- A round cap that suggests an ankle joint on each side of a reception robot's flared base.
- It sits on a 3 mm plastic side cover, centred 245 mm above the floor. The surface there faces outward and about 25° upward.
- Cover's outer face, half width and half depth from the robot's centre: 227 and 235 at 220 mm high, 208 and 211 at 255 mm, 201 and 183 at 295 mm.
- It must stand square on that slope and close against it all round.
- Nothing may reach beyond the base's rim, 284 mm from the centre.
- Shoes and suitcases knock it. There is no access from behind once the cover is on.
- White, to match the body.
- 200 a year.

The foot of the cap has to follow a surface that curves both ways, so I print it in PA12 and paint it.

The form is a low dome, about 79 mm across where it meets the cover and 22 mm high, with a 14 mm rounding at the top edge so that shoes glance off. A button 38 mm across stands 3 mm higher in the middle and reads as the joint's pin. Tilted with the slope, the cap reaches about 242 mm from the centre, well inside the rim.

The dome's axis is square to the slope. The foot is trimmed to the cover's surface with 0.15 mm left for adhesive, so it closes all round. Bonding suits a part with no access behind and no load but knocks.

Inside it is hollow, with a wall of about 2.5 mm, which saves powder and still takes a kick. Under the button the nylon is 5.5 mm thick.

The model, in build123d:

```python
"""Ankle cap. A low dome that stands square on the skirt's flare, with a raised button in its middle.

Drawn about its own axis: z points out, square to the slope, and y up the slope. The origin lies 245 above the floor on the skirt,
the shell under the side cover, 3.15 beneath the cover's outer face.
"""

import functools
import math
from bisect import bisect
from itertools import accumulate
from build123d import *

WALL = 3
DRAFT = 2
LAP_GAP = 0.15
KNEE_Z = 550
WAIST_Z = 1090
BASE_R = 284
SHOULDER_Z = 1268
ARM_X = 217
SKIRT = [(5, BASE_R, BASE_R, 2, 0, 0), (100, BASE_R, BASE_R, 2, 0, 0), (128, 274, 281, 2, 0, 0), (155, 263, 272, 2, 0, 0), (185, 247, 255, 2, 0, 0),
         (220, 223, 231, 2.1, 0, 0), (255, 205, 207, 2.2, 0, 0), (295, 198, 179, 2.3, 0, 0), (335, 196, 152, 2.2, 40, 0), (375, 196, 139, 2.1, 86, 0),
         (440, 196, 133, 2.1, 92, 0), (495, 190, 129, 2.1, 90, 0), (534, 186, 127, 2.1, 88, 0), (KNEE_Z, 180, 123, 2.1, 86, 0), (580, 167, 114, 2.1, 80, 0)]
HIP = [(525, 173, 116, 2.1, 83, 0), (KNEE_Z, 176, 118, 2.1, 85, 0), (610, 180, 122, 2.1, 87, 0), (665, 180, 126, 2.1, 87, 0), (730, 180, 128, 2.1, 82, 0), (778, 173, 129, 2.3, 52, 0),
       (825, 165, 131, 2.4, 12, 0), (865, 166, 134, 2.4, 0, 0), (900, 157, 131, 2.4, 0, 0), (936, 133, 123, 2.5, 0, 0), (975, 114, 114, 2.7, 0, 0),
       (1005, 112, 109, 2.9, 0, 0), (1045, 112, 105, 3, 0, 0), (WAIST_Z, 114, 103, 3, 0, 0), (1115, 116, 103, 3, 0, 0)]
CHEST = [(1068, 110, 102, 3.2, 0, 0), (WAIST_Z, 120, 111, 3.2, 0, 0), (1125, 138, 124, 3.2, 0, 0), (1165, 160, 130, 3.1, 0, 0), (1195, 173, 130, 3, 0, 0), (1230, 184, 130, 2.8, 0, 0),
         (SHOULDER_Z, 193, 130, 2.6, 0, 0), (1305, 193, 123, 2.4, 0, 0), (1330, 188, 116, 2.2, 0, 0), (1345, 174, 110, 2, 0, 0), (1351, 142, 106, 2, 0, 0),
         (1354, 116, 104, 2, 0, 0), (1360, 105, 103, 2, 0, 0), (1380, 101, 101, 2, 0, 0)]
UPPER = [(-275, 24, 31, 2.2, 0, ARM_X), (-230, 24, 31, 2.2, 0, ARM_X), (-186, 27, 36, 2.2, 0, ARM_X), (-110, 32, 45, 2.2, 0, 216), (-80, 39, 54, 2.1, 0, 210), (-53, 61, 66, 2, 0, 190),
         (-25, 90, 76, 2, 0, 168), (0, 101, 80, 2, 0, 159), (22, 97, 77, 2, 0, 158), (47, 78, 65, 2, 0, 158), (69, 51, 42, 2, 0, 158), (78, 27, 22, 2, 0, 158), (81, 10, 9, 2, 0, 156)]
FORE = [(-243, 6, 7, 2, 0, 28), (-237, 14, 16, 2, 0, 27), (-221, 24, 27, 2.1, 0, 24), (-189, 38, 41, 2.2, 0, 19), (-144, 49, 51, 2.2, 0, 13),
        (-94, 50, 52, 2.2, 0, 9), (-54, 42, 46, 2.2, 0, 4), (-22, 31, 37, 2.2, 0, 0), (0, 25, 32, 2.2, 0, 0), (15, 23, 30, 2.2, 0, 0)]
VALLEY = 12
ANKLE_Z, ANKLE_R, ANKLE_HIGH, ANKLE_BUTTON = 245, 38, 25, (19, 3)
UP = Vector(0, 0, 1)
BACK = Vector(0, 1, 0)
LEFT = Vector(1, 0, 0)


def through(rows, count):
    """Rows at even steps, on curves that pass through the given ones and never overshoot them."""
    steps = [math.hypot(b[0] - a[0], max(abs(b[1] - a[1]), abs(b[2] - a[2]))) for a, b in zip(rows, rows[1:])]
    rates = [[(v - u) / h for u, v in zip(a, b)] for a, b, h in zip(rows, rows[1:], steps)]
    slopes = [rates[0], *([2 * p * q / (p + q) if p * q > 0 else 0 for p, q in zip(a, b)] for a, b in zip(rates, rates[1:])), rates[-1]]
    out = []
    for i in range(count):
        s, k = i * sum(steps) / (count - 1), 0
        while k < len(steps) - 1 and s > steps[k]:
            s, k = s - steps[k], k + 1
        t, h = s / steps[k], steps[k]
        out.append([(1 + 2 * t) * (1 - t) ** 2 * a + t * (1 - t) ** 2 * h * p + t * t * (3 - 2 * t) * b + t * t * (t - 1) * h * q
                    for a, b, p, q in zip(rows[k], rows[k + 1], slopes[k], slopes[k + 1])])
    return out


def ring(row, count):
    """Evenly spaced points round one row, from +x through +y; both halves lean in from the parting by the draft."""
    z, wide, deep, full, legs, centre = row
    valley = VALLEY * min(legs / VALLEY, 1)
    reach, fine = math.hypot(wide, valley) - legs, []
    for k in range(301):
        x = wide * math.cos((k / 300) ** 1.5 * math.pi / 2)
        y = deep * max(1 - abs((math.hypot(x, valley) - legs) / reach) ** full, 0) ** (1 / full)
        fine.append((x * (1 - math.tan(math.radians(DRAFT)) * y / wide), y))
    run, quarter = [0, *accumulate(math.dist(a, b) for a, b in zip(fine, fine[1:]))], [(wide, 0)]
    for k in range(1, count // 4):
        i = bisect(run, s := run[-1] * k / (count // 4)) - 1
        quarter.append(tuple(a + (b - a) * (s - run[i]) / (run[i + 1] - run[i]) for a, b in zip(fine[i], fine[i + 1])))
    half = [*quarter, (0, fine[-1][1]), *((-x, y) for x, y in quarter[:0:-1])]
    return [Vector(centre + way * x, way * y, z) for way in (1, -1) for x, y in half]


SKINS = {"skirt": (SKIRT, 38, 80), "hip": (HIP, 34, 80), "chest": (CHEST, 42, 48), "upper": (UPPER, 36, 32), "fore": (FORE, 30, 32)}
SECTORS = {"left": 0, "rear": 1, "front": 3}


@functools.cache
def net(skin, by=0):
    """The points of a skin, moved outward by so much; the first and the last row stay level."""
    rows, levels, count = SKINS[skin]
    if not by:
        return [ring(row, count) for row in through(rows, levels)]
    points, out = net(skin), []
    for i, row in enumerate(points):
        below, above = points[max(i - 1, 0)], points[min(i + 1, levels - 1)]
        normals = [(row[(j + 1) % count] - row[j - 1]).cross(above[j] - below[j]).normalized() for j in range(count)]
        if i in (0, levels - 1):
            rise = sum(n.Z for n in normals) / count
            rise = rise if abs(rise) > 0.7 else 0
            normals = [Vector(n.X, n.Y) * ((1 - n.Z * rise) / (1 - n.Z ** 2) if not rise else 1) + Vector(0, 0, rise) for n in normals]
        out.append([p + n * by for p, n in zip(row, normals)])
    return out


def sector(row, side):
    """The curve through a little more than half of a row."""
    count = len(row)
    middle = SECTORS[side] * count // 4
    columns = range(middle - count // 4 - 1, middle + count // 4 + 2)
    ways = [(row[(j + 1) % count] - row[(j - 1) % count]) / 2 for j in (columns[0], columns[-1])]
    return Edge.make_spline([row[j % count] for j in columns], ways, parameters=list(range(len(columns))), scale=False)


@functools.cache
def skin_body(skin, side, by=0):
    """One side of a skin as a solid."""
    curves = [sector(row, side) for row in net(skin, by)]
    return Solid.make_loft([Wire([c, Edge.make_line(c @ 1, c @ 0)]) for c in curves])


@functools.cache
def fine_rows(skin):
    return through(SKINS[skin][0], 400)


def on_skin(skin, start, way, by=0):
    """Where a ray from inside leaves a skin: a place with z along the outward normal and x level."""
    rows = fine_rows(skin)
    heights = [row[0] for row in rows]

    def outside(p):
        k = min(max(bisect(heights, p.Z), 1), len(rows) - 1)
        share = (p.Z - heights[k - 1]) / (heights[k] - heights[k - 1])
        z, wide, deep, full, legs, centre = (a + (b - a) * share for a, b in zip(rows[k - 1], rows[k]))
        valley = min(legs, VALLEY)
        x = (p.X - centre) / (1 - math.tan(math.radians(DRAFT)) * abs(p.Y) / wide)
        return abs((math.hypot(x, valley) - legs) / (math.hypot(wide, valley) - legs)) ** full + abs(p.Y / deep) ** full - 1

    near, far = Vector(start), Vector(start) + Vector(way) * 400
    for _ in range(22):
        middle = (near + far) / 2
        near, far = (near, middle) if outside(middle) > 0 else (middle, far)
    normal = Vector(*(outside(near + step) - outside(near - step) for step in (LEFT, BACK, UP))).normalized()
    return facing(near + normal * by, normal)


def facing(origin, way, across=None):
    """A place whose z points that way."""
    way = Vector(way).normalized()
    return Plane(origin, across or (UP.cross(way) if abs(way.Z) < 0.999 else LEFT), way).location


def dome_section(root, top, root_r, top_r, edge):
    """Half the section of a round cap that stands along z."""
    with BuildSketch(Plane.XZ) as section:
        Polygon((0, root), (root_r, root), (top_r, top), (0, top), align=None)
        fillet(section.vertices().sort_by_distance((top_r, top))[0], edge)
    return section.sketch


ANKLE = on_skin("skirt", (0, 0, ANKLE_Z), LEFT)

radius, proud = ANKLE_BUTTON
with BuildPart() as cap:
    revolve(dome_section(-8, ANKLE_HIGH, ANKLE_R + 5, ANKLE_R - 6, 14), Axis.Z)
    revolve(dome_section(ANKLE_HIGH - 1, ANKLE_HIGH + proud, radius + 1, radius, 2), Axis.Z)
    revolve(dome_section(-8, ANKLE_HIGH - 2.5, ANKLE_R + 2.4, ANKLE_R - 7.8, 11.5), Axis.Z, mode=Mode.SUBTRACT)
    add(ANKLE.inverse() * skin_body("skirt", "left", 2 * LAP_GAP + WALL), mode=Mode.SUBTRACT)

result = cap.part
```
